Job: join the output of a robot's base reducer to the shoulder that turns on it. Datum is the reducer's output face, z = 0, on the vertical axis.

Below: an output face Ø76 with a Ø40 recess 1 mm deep and twelve M4 threads on Ø57. A Ø35 hollow shaft spins in its middle and ends at z = 1. The reducer's fixed housing, Ø90, surrounds the face and ends at z = -1.

Above: the shoulder's flat underside at z = 9. Its floor is 8 mm thick, 7 under the screw heads, with holes for M8 screws at ±35, ±30 and for Ø5 dowels at 12, ±41.

In the middle: a plastic cable sleeve, a press fit in Ø36, with a Ø43.5 head 2.8 mm thick, held from above by the shoulder.

Around: stop blocks pass at radius 56.5 and outward.

The joint carries 157 N m of torque and up to 266 N m of tilt. 1,500 a year.

Nine millimetres must hold two screw patterns and full M8 threads, so this is a turned disc in C45, nickel plated against rust. Aluminium threads that short would be the weak link.

The disc is Ø110, which covers the M8 holes and stays 1.5 mm inside the stop blocks. A nose 0.8 mm high centres it in the reducer's recess. The Ø36 bore clears the spinning shaft by 0.5 mm all round and takes the sleeve, whose head drops into a Ø44 counterbore.

The M4 heads are sunk 4.4 mm, so the shoulder lies flat over them. Torque passes by friction: twelve screws at about 5 kN and a coefficient of 0.15 hold 9 kN, and 157 N m at 28.5 mm radius asks for 5.5. Tilt adds 4 × 266 / (12 × 0.057) = 1.6 kN to the worst screw, well inside its preload.

Two reamed dowel holes locate the shoulder.

The model, in CadQuery:

```python
"""J1 hub."""

import cadquery as cq

LEAD = 0.5  # lead-in chamfer
NOSE_LEAD = 0.2  # on the short pilot
PLAY = 0.03  # off a pilot's diameter
CLEARANCE = {4: 4.5}
COUNTERBORE = {4: 8}

# Size 25 reducer
SHAFT_D, REDUCER_HEIGHT = 35, 21
OUTPUT_CIRCLE, OUTPUT_SCREWS = 57, 12

REGISTER_OVER = 5
PILOT_NOSE = 0.8
J1_SEAT = 174
HUB_D, HUB_TOP = 110, 204
J1_SLEEVE_HEAD = (44, 3)
HUB_SCREW_D, HUB_SCREW_GRIP = 4, 4.6
BLOCK_SCREW_D, BLOCK_SCREWS = 8, [(35, 30), (35, -30), (-35, 30), (-35, -30)]
DOWEL_D, BLOCK_DOWELS = 5, [(12, 41), (12, -41)]

J1_OUTPUT = J1_SEAT + REDUCER_HEIGHT

top, (head_d, head) = HUB_TOP - J1_OUTPUT, J1_SLEEVE_HEAD
pilot_r = (SHAFT_D + REGISTER_OVER - PLAY) / 2
hub_r = HUB_D / 2
head_r = head_d / 2
bore_r = head_r - 4

# The half section (r, z) of the turned piece, its outer corners chamfered
profile = [
    (pilot_r - NOSE_LEAD, -PILOT_NOSE),
    (pilot_r, -PILOT_NOSE + NOSE_LEAD),
    (pilot_r, 0),
    (hub_r - LEAD, 0),
    (hub_r, LEAD),
    (hub_r, top - LEAD),
    (hub_r - LEAD, top),
    (head_r + LEAD, top),
    (head_r, top - LEAD),
    (head_r, top - head),
    (bore_r + LEAD, top - head),
    (bore_r, top - head - LEAD),
    (bore_r, -PILOT_NOSE + LEAD),
    (bore_r + LEAD, -PILOT_NOSE),
]

hub = (
    cq.Workplane("XZ")
    .polyline(profile)
    .close()
    .revolve(360, (0, 0, 0), (0, 1, 0))
    .faces(">Z")
    .workplane(origin=(0, 0, top))
    # clearance holes to the reducer's output, heads sunk
    .polarArray(OUTPUT_CIRCLE / 2, 0, 360, OUTPUT_SCREWS)
    .cboreHole(CLEARANCE[HUB_SCREW_D], COUNTERBORE[HUB_SCREW_D], top - HUB_SCREW_GRIP)
    # tapped holes for the block, through
    .pushPoints(BLOCK_SCREWS)
    .hole(BLOCK_SCREW_D)
    # reamed dowel holes, through
    .pushPoints(BLOCK_DOWELS)
    .cskHole(DOWEL_D, DOWEL_D + 0.6, 90)
)

result = hub
```
